Innermost of 18 nested loops in a mixer whip's cage, this one beats air into cream and egg white. Datum: the whip's axis, and the plane where the wires leave the hub.

Its two ends enter opposite 3.2 mm holes, 69 mm from the axis, leaning outward by 34 degrees toward the cage. The holes are 15.5 mm deep. Behind them each end must be hooked inward, over a root of 4.5 mm radius, into a slot 3.4 mm wide that reaches in to 47 mm radius. A cover lies 17 mm behind the datum.

The next loop crosses the axis with its underside at 337.5 mm. Stay close beneath it, so that the two steady each other, but free to slide. The belly should reach 110 to 140 mm from the axis.

Drag is up to 8 N in daily work and 20 N in a rare overload. Washed hot, over food. One per whip, 1,500 a year.

Drag bends the loop back thousands of times an hour, so it must be a spring: hard-drawn 301 stainless wire, 3 mm thick to suit the holes. With 4 N on each leg at the belly, 160 mm out, the root sees 4 × 160 / 2.65 = 240 MPa. Fatigue is still to be tested.

The shape is plane and made only of straights and tangent arcs, which a CNC wire bender runs from coil. After a 4 mm straight, each flank curves at 280 mm radius to a belly 119 mm from the axis. A tighter arc then leads to a tip bent at 8 mm radius. Its top lies at 337 mm, 0.5 mm under the next loop.

The ends stay straight until they are through the hub, and they are spread by about 31 mm in all to enter. Then each is bent 56 degrees at 6 mm centreline radius, with a 6 mm leg lying against the cover. The cut ends are chamfered so that they thread in easily.

CAD program (FreeCAD, mm):

```python
"""Loop 01. The ends are straight until the loop is in the hub."""

from math import cos, degrees, radians, sin

import FreeCAD as App
import Part
from FreeCAD import Vector

FLARE = 34
RIM_BACK_Z = -17
WIRE_D = 3
HOLE_R = 69
LEAD = 4
TIP_Z, TIP_STEP, TIP_R = 335.5, 3.5, 8  # of the shortest loop, and the step from level to level
FLANK_R, FLANK_STEP, FLANK_ANGLE = 280, 2, 43
HOOK_R, HOOK_L, WIRE_CHAMFER = 6, 6, 0.3
HOOK_ANGLE = 90 - FLARE
BURIED = (-RIM_BACK_Z - WIRE_D / 2 - HOOK_R * (1 - sin(radians(FLARE)))) / cos(radians(FLARE))
TAIL = HOOK_R * radians(HOOK_ANGLE) + HOOK_L
HEADING = Vector(sin(radians(FLARE)), cos(radians(FLARE)), 0)
INWARD = Vector(-cos(radians(FLARE)), sin(radians(FLARE)), 0)  # square to the heading
ROOT = Vector(HOLE_R, 0, 0) - HEADING * BURIED


def hook_line(angle):
    """The leg of a wire's end, bent inward by this angle: where it leaves the bend, and its tip."""
    a = radians(angle)
    knee = ROOT + (INWARD * (1 - cos(a)) - HEADING * sin(a)) * HOOK_R
    return knee, knee + (INWARD * sin(a) - HEADING * cos(a)) * HOOK_L


def loop_arcs(level):
    """Radius and angle of each bend of a loop: flank, nose, tip, nose, flank."""
    flank, past_belly = FLANK_R + FLANK_STEP * level, FLANK_ANGLE - FLARE
    outward = Vector(cos(radians(past_belly)), sin(radians(past_belly)), 0)
    flank_end = Vector(HOLE_R, 0, 0) + HEADING * LEAD + (INWARD + outward) * flank
    to_tip = Vector(0, TIP_Z + TIP_STEP * level - TIP_R, 0) - flank_end
    nose = (TIP_R**2 - to_tip.Length**2) / (2 * (to_tip.dot(outward) + TIP_R))
    nose_angle = degrees(outward.getAngle(to_tip + outward * nose))
    side = [(flank, FLANK_ANGLE), (nose, nose_angle)]
    return side + [(TIP_R, 180 - 2 * (past_belly + nose_angle))] + side[::-1]


def line(start, end):
    """A straight edge."""
    return Part.LineSegment(start, end).toShape()


def bend(start, direction, radius, angle):
    """An arc that sets off in this direction and turns left: its edge, and its end."""
    points = []
    for turn in (angle / 2, angle):
        chord = 2 * radius * sin(radians(turn / 2))
        middle = radians(direction + turn / 2)
        points.append(start + Vector(chord * cos(middle), chord * sin(middle), 0))
    return Part.Arc(start, points[0], points[1]).toShape(), points[1]


level = 0
hooked = True

knee, tip = hook_line(HOOK_ANGLE) if hooked else (ROOT, ROOT - HEADING * TAIL)

edges = [line(tip, knee)]
if hooked:
    edge, _ = bend(knee, 90 - FLARE - HOOK_ANGLE, HOOK_R, HOOK_ANGLE)
    edges.append(edge)
end = ROOT + HEADING * (BURIED + LEAD)
edges.append(line(ROOT, end))

direction = 90 - FLARE
for radius, angle in loop_arcs(level):
    edge, end = bend(end, direction, radius, angle)
    edges.append(edge)
    direction += angle

far_root = Vector(-ROOT.x, ROOT.y, 0)
edges.append(line(end, far_root))
if hooked:
    edge, _ = bend(far_root, direction, HOOK_R, HOOK_ANGLE)
    edges.append(edge)
edges.append(line(Vector(-knee.x, knee.y, 0), Vector(-tip.x, tip.y, 0)))
path = Part.Wire(edges)

profile = Part.Wire([Part.Circle(tip, knee - tip, WIRE_D / 2).toShape()])
loop = path.makePipeShell([profile], True, False, 1)

end_edges = [e for f in loop.Faces if isinstance(f.Surface, Part.Plane) for e in f.Edges]
loop = loop.makeChamfer(WIRE_CHAMFER, end_edges)

result = loop
Part.show(result)
```
